The front right corner of a coating booth needs an upright beside its top-hinged door. Heights are from its foot, depths from the cabinet's front.

- It stands on a 50 mm square steel post and passes a corner notch in the deck plate, whose two edges lie 50.5 mm from the cabinet's front and right side. The roof sheet lies on top at 703 mm.
- Two 40 mm square steel members meet its rear face, centred at 28 and 683 mm.
- The door's edge passes 1.5 mm from its left face.
- On that face sit the door's stop at 45 mm, 20 mm deep, a door safety switch, with two M4 screws at heights of 114 and 136 mm, 35 mm deep, and the foot of a 160 N gas strut at 255 mm, 32 mm deep. The strut acts 17.5 mm off the face.
- The inside cannot be reached after assembly.
- Visible from outside; solvent mist inside.
- 120 a year.

The post below is 50 mm square, so the same size of tube gives a flush weld and leaves 0.5 mm to both edges of the deck's notch. It is S235, 3 mm thick, sawn to 703 mm and welded to its steel neighbours.

Strength does not decide the section. The strut's 160 N acts 42.5 mm from the tube's axis, and 6,800 N mm / 8,040 mm³ gives less than 1 MPa. The closed section has flat faces for the members, the strut's pad and the switch.

The inside is out of reach, so the switch needs threads that are fixed from outside. Two 6.1 mm holes in the left wall take flush M4 rivet nuts. They are drilled in a jig before welding, while the tube still lies flat. The whole post is painted with the frame.

The model, in CadQuery:

```python
"""Door post. Origin on the tube's axis, half way up; x runs to the right, y to the rear.
ROOF_Z, SEAM_Z and DOOR_SWITCH_Z are heights over the floor; the post's foot is at SEAM_Z."""

import cadquery as cq

RIVET_HOLE = {4: 6.1, 5: 7.1}
ROOF_Z = 1450
SEAM_Z = 745
THICK_SHEET = 2
POST = 50
TUBE_WALL = 3
TUBE_R = 4
CEILING_Z = ROOF_Z - THICK_SHEET
DOOR_SWITCH_Z = 870
DOOR_SWITCH_HOLES = 22


def about(size, middle=0):
    return middle - size / 2, middle + size / 2


def box_tube(w, h, length):
    bore = (
        cq.Workplane("XY")
        .box(w - 2 * TUBE_WALL, h - 2 * TUBE_WALL, length)
        .edges("|Z")
        .fillet(TUBE_R - TUBE_WALL)
    )
    return cq.Workplane("XY").box(w, h, length).edges("|Z").fillet(TUBE_R).cut(bore)


UPPER_POST_Z = (SEAM_Z + CEILING_Z) / 2


def make_upper_post():
    return box_tube(POST, POST, CEILING_Z - SEAM_Z)


switch_holes = (
    cq.Workplane("YZ", origin=(-POST / 2, 0, 0))
    .pushPoints([(10, z - UPPER_POST_Z) for z in about(DOOR_SWITCH_HOLES, DOOR_SWITCH_Z)])
    .circle(RIVET_HOLE[4] / 2)
    .extrude(TUBE_WALL)
)

result = make_upper_post().cut(switch_holes)
```
